Work sits on this table while a robot lays glue on it. Customers bolt their own fixtures to it and change them often.

- Parts up to 180 × 130 mm. With their fixture they weigh up to 10 kg.
- Fixtures use M4 screws at a 40 mm pitch, and should go back in the same place each time on 5 mm pins.
- Underneath are two supports, 11 mm wide and 80 mm long, centred 66.5 mm left and right of the middle. Each has two M5 threads, 10 mm deep, 30 mm before and behind the middle.
- Between the supports runs a fixed cover, 118 mm wide, with its top 4 mm below theirs. The table slides over it.
- The top face may lie up to 15 mm above the supports, and nothing may stand up from it.
- It may sag no more than 0.02 mm, as the glue line is held to 0.05 mm.
- Glue and solvent get on it.
- One per robot, 300 robots a year.

A plain milled plate of 6061, 200 × 150 × 10 mm, gives the largest part a 10 mm margin all round. It weighs 0.8 kg before drilling, which matters because it is accelerated all day.

The supports are 133 mm apart. With 100 N in the middle the plate sags 100 × 133³ / (48 × 69,000 × 12,500) = 0.006 mm. At 6 mm thick it would be 0.026 mm, over the limit.

Twenty M4 threads go right through, five by four at 40 mm, so glue and chips can be pushed out from above. Four reamed 5 mm holes, ±30 by ±67 mm, locate the fixtures. They lie near the front and rear edges, where the long spacing holds a fixture square.

Twelve of the threads and all four pin holes lie over the cover, only 4 mm below the plate. A screw or pin that stands out further would hit it and could jam the table, so none may reach more than 10 mm below the top face. The customer's instructions must say so.

The M5 heads are 5 mm high and sit in counterbores 5.5 mm deep, below the surface. That leaves 4.5 mm under each head. Tumbling breaks the edges, and anodising lets dried glue be wiped off without marking bare metal.

The model, in build123d:

```python
"""Table."""

from build123d import *

PZ = (0, 0, 1)


def both(value):
    return (-value, value)


def row(first, pitch, count):
    return tuple(first + k * pitch for k in range(count))


def grid(xs, ys, zs):
    """All points with one of the given values in each coordinate."""
    xs, ys, zs = (v if isinstance(v, tuple) else (v,) for v in (xs, ys, zs))
    return [(x, y, z) for x in xs for y in ys for z in zs]


CLEAR = {3: 3.4, 4: 4.5, 5: 5.5, 6: 6.6, 8: 9}
BORE = {3: 6, 4: 8, 5: 9, 6: 11}
LEAD_IN = 0.4
TABLE_W = 200
TABLE_D = 150
TABLE_T = 10
TABLE_SCREWS = (both(66.5), both(30))
TABLE_PITCH, TABLE_DOWELS = 40, (both(30), both(67))
CUT = Mode.SUBTRACT
BELOW = (Align.CENTER, Align.CENTER, Align.MAX)


def at(points, out):
    """A place at each point, with z pointing out of the face."""
    return [Plane(point, z_dir=out).location for point in points]


def drill(points, out, d, depth):
    with Locations(*at(points, out)):
        Cylinder(d / 2, depth, align=BELOW, mode=CUT)


def counterbore(points, out, d, sink, depth):
    drill(points, out, BORE[d], sink)
    drill(points, out, CLEAR[d], depth)


def countersink(points, out, d, across, depth):
    drill(points, out, d, depth)
    with Locations(*at(points, out)):
        Cone(d / 2, across / 2, (across - d) / 2, align=BELOW, mode=CUT)


def seat(points, out, d, depth, lead_in=LEAD_IN):
    """A reamed or bored H7 hole with a lead-in."""
    countersink(points, out, d, d + 2 * lead_in, depth)


def flat(us, vs, t, radius, plane=Plane.XY):
    """A plate with rounded corners, standing on the plane."""
    with BuildSketch(plane) as outline:
        with Locations((sum(us) / 2, sum(vs) / 2)):
            RectangleRounded(max(us) - min(us), max(vs) - min(vs), radius)
    extrude(outline.sketch, amount=t, dir=plane.z_dir)


with BuildPart() as table:
    flat(both(TABLE_W / 2), both(TABLE_D / 2), TABLE_T, 3)
    drill(grid(row(-2 * TABLE_PITCH, TABLE_PITCH, 5), row(-1.5 * TABLE_PITCH, TABLE_PITCH, 4), TABLE_T), PZ, 4, TABLE_T)  # M4, for fixtures
    seat(grid(*TABLE_DOWELS, TABLE_T), PZ, 5, TABLE_T)
    counterbore(grid(*TABLE_SCREWS, TABLE_T), PZ, 5, 5.5, TABLE_T)

result = table.part
```
